- Dark strip that fills a long opening in each side of a toy robot's white skirt. One shape should serve both sides.
- The skirt is an ABS cone with a 1.5 mm wall. Its outer radius is 65.7 mm at 30 mm above the floor and 52.1 mm at 81 mm.
- The opening runs from 30.2 to 45.8 mm above the floor. Its ends lean: they lie 40 mm out from the robot's centre plane at the foot and 45.5 mm at the top, in front and behind alike.
- The strip should look set back by about 1 mm, with no gap into the inside.
- A child's finger may push on it with 50 N.
- Indoor use; 200,000 a year.

The strip has to sit below the skin and close the opening, so I put it behind the wall. It is a curved ABS moulding that follows the skirt's cone. A rim 1.15 mm thick laps the wall by 2 mm above and below and by 2 to 3 mm at the ends, with 0.05 mm left for cement.

The middle is a raised field, 1.6 mm thick. It stands 0.4 mm into the opening, which places the band while the cement sets, and its face lies 1.1 mm under the skirt's skin.

A finger pushes the band away from the wall, so the cement works in tension. The rim is about 240 mm round and 2 mm wide, or 480 mm², so 50 N gives 0.1 MPa on average. Peeling at one end is worse than that, and needs a test.

Front and rear ends are mirror images, so the same piece turned round fits the other side.

CAD program (build123d, mm):

```python
"""Side band. The left band; the right one is the same, turned round. Its raised field keys it in the window, and its rim is cemented to the skirt."""

import math
from build123d import *

WALL = 1.5
THIN = 1.2  # ribs and small hidden walls
CONE = ((65.7, 30), (52.1, 81))  # radius, height
BAND_Z = (30.2, 45.8)
BAND_END = (40, 45.5)
BAND_DEEP = 1.1
BAND_LAP = 2
FAR = 400
PLANES = {"x": Plane.YZ, "y": Plane.XZ, "z": Plane.XY}


def cos(degrees):
    return math.cos(math.radians(degrees))


def tan(degrees):
    return math.tan(math.radians(degrees))


def level(axis, at):
    """The sketch plane across that axis: it is drawn in (y, z), (x, z) or (x, y)."""
    return PLANES[axis].offset(-at if axis == "y" else at)


def both(half):
    """An outline from its right half, which is listed upward."""
    return [*half, *((-p[0], *p[1:]) for p in reversed(half) if p[0])]


def box_points(u0, u1, v0, v1, radius=0):
    return [(u0, v0, radius), (u1, v0, radius), (u1, v1, radius), (u0, v1, radius)]


def outline(points, inset=0.0):
    """A closed wire, moved in by inset. A point is (u, v), (u, v, corner radius), or (u, v, "arc") in the middle of an arc."""
    spots = [Vector(p[0], p[1]) for p in points]
    turn = math.copysign(1, sum(a.cross(b).Z for a, b in zip(spots, spots[1:] + spots[:1])))
    corners = []
    for k, (p, spot) in enumerate(zip(points, spots)):
        a, b = (spot - spots[k - 1]).normalized(), (spots[(k + 1) % len(spots)] - spot).normalized()
        spot += Vector(-a.Y - b.Y, a.X + b.X) * (turn * inset / (1 + a.dot(b)))
        kind, bend = p[2] if len(p) > 2 else 0, a.get_angle(b)
        if kind and kind != "arc":
            radius = max(kind - inset * turn * math.copysign(1, a.cross(b).Z), 0.2)
            reach = radius * tan(bend / 2)
            corners.append([spot - a * reach, spot + (b - a).normalized() * (radius / cos(bend / 2) - radius), spot + b * reach])
        else:
            corners.append([spot, None] if kind else [spot])
    edges = []
    for k, corner in enumerate(corners):
        after = corners[(k + 1) % len(corners)]
        if len(corner) == 3:
            edges.append(Edge.make_three_point_arc(*corner))
        if len(corner) == 2:
            edges.append(Edge.make_three_point_arc(corners[k - 1][-1], corner[0], after[0]))
        elif len(after) != 2 and (after[0] - corner[-1]).length > 1e-6:
            edges.append(Edge.make_line(corner[-1], after[0]))
    return Wire(edges)


def prism(axis, points, start, end, draft=0.0, inset=0.0, true_at=None):
    """An outline drawn along an axis. It narrows by draft from start to end, and has its own size at true_at, or else at start."""
    if not draft:
        return Solid.extrude(level(axis, start) * Face(outline(points, inset)), level(axis, end).origin - level(axis, start).origin)
    slope, true_at = math.copysign(1, end - start) * tan(draft), start if true_at is None else true_at
    return Solid.make_loft([level(axis, h) * outline(points, inset + slope * (h - true_at)) for h in (start, end)], ruled=True)


def turned(axis, points, at=(0, 0), inset=0.0):
    """A profile of (radius, place along the axis), turned about that axis. An open profile is closed to the axis."""
    if inset:
        points = [p if len(p) < 3 or p[2] == "arc" or p[2] > inset + 0.2 else p[:2] for p in points]
        section = Face(outline(both(points), inset)) & Face(outline(box_points(0, FAR, -FAR, FAR)))
    else:
        section = Face(outline([(0, points[0][1]), *points, (0, points[-1][1])] if points[0][0] and points[-1][0] else points))
    return about(axis, section, at)


def about(axis, section, at=(0, 0)):
    plane = Plane(PLANES[axis].from_local_coords(at), z_dir={"x": (1, 0, 0), "y": (0, 1, 0), "z": (0, 0, 1)}[axis])
    return Solid.revolve(plane * Rot(0, 0, 101) * Rot(90, 0, 0) * section.face(), 360, Axis(plane.origin, plane.z_dir))


def cone_r(z):
    (r0, z0), (r1, z1) = CONE
    return r0 + (r1 - r0) * (z - z0) / (z1 - z0)


def skirt_cone(inset, low=0, high=95):
    step = inset * math.hypot(1, cone_r(0) - cone_r(1))
    return turned("z", [(cone_r(z) - step, z) for z in (low, high)])


(z0, z1), (x0, x1) = BAND_Z, BAND_END
low, high = (math.sqrt((cone_r(z) - WALL) ** 2 - x * x) for x, z in ((x0, z0), (x1, z1)))
with BuildPart() as band:
    add(skirt_cone(WALL + 0.05, 20, 55))
    add(prism("x", both([(low + BAND_LAP + 0.6, z0 - BAND_LAP, 2), (high + BAND_LAP - 1, z1 + BAND_LAP, 2)]), 25, 80), mode=Mode.INTERSECT)
    add(skirt_cone(BAND_DEEP, 20, 55) & prism("x", both([(low - 0.7, z0 + 0.6), (high, z1 - 0.6)]), 25, 80))
    add(skirt_cone(WALL + THIN, 19, 56), mode=Mode.SUBTRACT)

result = band.part
```
